The handle box of our breaker hangs on the front wall of its mechanism, and that wall is only 3 mm steel. Design a plate to back it up from behind. The datum is the handle shaft's axis, with y to the left and z up.

The box is held by four M5 x 10 screws at y ±18, z -10 and 16. They pass through the box's own back, 3 thick, and then the wall. The shaft's bush has a flange, 22 in diameter and 1 thick, that must seat directly on the wall's rear face.

To the left, a cheek's inner face is at y 37. To the right, the wall starts to bend at y -34. The wall ends at z -31, but between y -30 and 30 at z -36, and a button's stem passes through it above z 30.

The latch's hub, 13 in diameter, runs from cheek to cheek at z 22, with its axis 10 behind the wall's rear face. Two links turn with it at y ±6.2, each 4 thick and 19 across at the hub, so they come within 0.5 of the wall.

Somebody may push the handle sideways with 220 N, 180 in front of the wall. Indoor use, 400 a year.

A sideways push on the handle gives 220 x 180 = 39,600 N mm at the wall, about 40 N m. The two screws on one side then pull with roughly 40 / (2 x 0.036) = 550 N each. In the 3 mm wall alone an M5 thread has under four turns.

This plate adds another 3 mm of S355, the same gauge as the wall. It is drilled and tapped together with the wall, so the thread runs on through both and has seven turns. The 10 mm screws just reach through. The doubled thickness also stiffens the box's seat.

The plate is 71 x 57, laser cut flat. It reaches from the left cheek to the start of the bend on the right, and is welded to both wall and cheek.

A slot 24 wide leaves 1 mm round the bush's flange, so the flange seats on the wall itself. It runs out through the top edge, so that the latch's links turn in it with 3.8 to spare on each side. The latch's hub clears the plate and the ends of the upper screws by only 0.5, so the plate can't be thicker, nor the screws longer. Between the slot and each thread at least 3.5 mm of steel remains.

CAD program (build123d, mm):

```python
"""Wall doubler. Welded behind the frame's wall, it stiffens the box's seat and doubles the threads of its screws."""

import math
from build123d import *

def rel(point, origin):
    return (point[0] - origin[0], point[1] - origin[1])


def polar(radius, degrees, origin=(0, 0)):
    return (origin[0] + radius * math.cos(math.radians(degrees)), origin[1] + radius * math.sin(math.radians(degrees)))


def bearing(origin, point):
    return math.degrees(math.atan2(point[1] - origin[1], point[0] - origin[0]))


SHEET = 3
SHELF_Z = 184
MECH_W = 80
SHAFT_Z = 222
BUSH_FLANGE = (22, 1)
BOX_SCREWS = [(y, z) for y in (-18, 18) for z in (212, 238)]
CUT = Mode.SUBTRACT


def outline(*points):
    """A polygon; a third number rounds that corner."""
    with BuildSketch() as sketch:
        corners = [p[:2] for p in points]
        clockwise = sum(a[0] * b[1] - a[1] * b[0] for a, b in zip(corners, corners[1:] + corners[:1])) < 0
        Polygon(*(corners[::-1] if clockwise else corners), align=None)
        for u, v, radius in (p for p in points if len(p) == 3):
            fillet(sketch.vertices().sort_by_distance((u, v, 0))[0], radius)
    return sketch.sketch


def rect(u0, u1, v0, v1, radius=0):
    return outline(*[(u, v, radius) if radius else (u, v) for u, v in ((u0, v0), (u1, v0), (u1, v1), (u0, v1))])


def discs(diameter, *centres):
    with BuildSketch() as sketch:
        with Locations(*(centres or [(0, 0)])):
            Circle(diameter / 2)
    return sketch.sketch


def lever(*eyes):
    """Round eyes (u, v, radius), each joined to the next by its tangents."""
    with BuildSketch() as sketch:
        for (*a, ra), (*b, rb) in zip(eyes, eyes[1:]):
            way, spread = bearing(a, b), math.degrees(math.acos((ra - rb) / math.dist(a, b)))
            with BuildLine():
                back = ThreePointArc(polar(ra, way + spread, a), polar(ra, way + 180, a), polar(ra, way - spread, a))
                nose = ThreePointArc(polar(rb, way - spread, b), polar(rb, way, b), polar(rb, way + spread, b))
                Line(back @ 1, nose @ 0)
                Line(nose @ 1, back @ 0)
            make_face()
    return sketch.sketch


PLANES = {"x": Plane.YZ, "y": Plane.XZ, "z": Plane.XY}
X, Y, Z = Vector(1, 0, 0), Vector(0, 1, 0), Vector(0, 0, 1)
WAYS = {"x": X, "y": Y, "z": Z}


def pad(sketch, axis, start, end, mode=Mode.ADD, draft=0):
    """Extrudes a sketch along an axis; it lies in (y, z), (x, z) or (x, y). Draft narrows it toward the end."""
    plane = Plane(WAYS[axis] * start, PLANES[axis].x_dir, PLANES[axis].z_dir)
    faces = (plane * sketch).faces()
    way = WAYS[axis] * math.copysign(1, end - start)
    extrude([f if f.normal_at().dot(way) > 0 else -f for f in faces], abs(end - start), dir=way, taper=draft, mode=mode)


def holes(diameter, centres, axis, start=-600, end=600, draft=0):
    pad(discs(diameter, *centres), axis, start, end, CUT, draft)


right, left, low, gap = 2 * SHEET - MECH_W / 2, MECH_W / 2 - SHEET, SHELF_Z + 2 * SHEET + 1 - SHAFT_Z, BUSH_FLANGE[0] / 2 + 1
with BuildPart() as part:
    pad(rect(right, left, low, 26, 1), "x", 0, SHEET)
    pad(lever((0, 0, gap), (0, 30, gap)), "x", 0, SHEET, CUT)
    holes(5, [rel(p, (0, SHAFT_Z)) for p in BOX_SCREWS], "x")

result = part.part
```
